Two columns form the back of a tray lift's mast. They hold the drive's plate and the guides above it.

Heights are from the lower floor.
- Five horizontal plates, 4.76 mm thick, tie the column at 0, 1,244, 2,304, 3,364 and 4,424 mm. All are weldable steel.
- The drive's plate lies on the rear face, with M8 screws on the column's centreline at 4,745, 4,840 and 4,935 mm. It presses down with up to 2.5 kN.
- On the front face, M8 fixings on the centreline at 5,420 and 5,270 mm hold two guides. They pull forward and push backward with 730 N each.
- There is no access inside the column once the mast stands.
- Room from front to back: 70 mm.
- Damp air. 80 a year.

This column stands free for about 1 m above its top tie, so it needs bending stiffness from front to back. A 40 x 60 x 2 mm S235 box tube, with its 60 mm side that way, fits the 70 mm of room and welds to the ties.

- The drive's 2.5 kN acts on the rear face, 30 mm off centre. Pressure and bending together give about 20 MPa at the screw holes.
- The guides' forces make a couple of 730 N x 0.15 m = 110 N m. That adds some 18 MPa and sways the top by up to 2.3 mm: 1.4 mm from bending above the top tie, and 0.9 mm because that thin plate lets the column turn there.

The tube is sawn to 5,440 mm, which is 20 mm past the highest fixing. A 2 mm wall is too thin to tap and nobody can hold a nut inside, so five 11 mm holes take M8 rivet nuts: three in the rear face and two in the front. The same piece serves left and right. Paint protects it.

The part in OpenSCAD (millimetres):

```openscad
// Upright.

$fn = 96;

eps = 0.01;

DECK = 3300;
CRANK = 150;  // the lower guide's fixing lies this much below the upper one's
GUIDE_Z = DECK + 1690;
DRIVE_Z = GUIDE_Z - CRANK;
UPRIGHT = [40, 60, 2];  // width, depth, wall
MOTOR_BOLT_Z = [-95, 0, 95];
ARCH_STAY_Z = 430;
UPRIGHT_L = GUIDE_Z + ARCH_STAY_Z + 20;
RIVET_NUT_D = 11;  // hole for an M8 rivet nut

// [side, z]: side 1 is the +y wall, -1 the -y wall
UPRIGHT_HOLES = concat(
    [for (v = MOTOR_BOLT_Z) [1, DRIVE_Z + v]],
    [[-1, GUIDE_Z + ARCH_STAY_Z], [-1, DRIVE_Z + ARCH_STAY_Z]]
);

module rounded_rectangle(w, h, r) {
    offset(r = r)
        square([w - 2 * r, h - 2 * r], center = true);
}

module box_section(w, h, wall) {
    difference() {
        rounded_rectangle(w, h, 2 * wall);
        rounded_rectangle(w - 2 * wall, h - 2 * wall, wall);
    }
}

// Cutters for the holes, each through one wall only.
module drill(holes) {
    for (h = holes)
        translate([0, h[0] * UPRIGHT[1] / 2, h[1]])
            rotate([h[0] * 90, 0, 0])
                translate([0, 0, -eps])
                    cylinder(d = RIVET_NUT_D, h = UPRIGHT[2] + 2 * eps);
}

difference() {
    linear_extrude(height = UPRIGHT_L)
        box_section(UPRIGHT[0], UPRIGHT[1], UPRIGHT[2]);
    drill(UPRIGHT_HOLES);
}
```
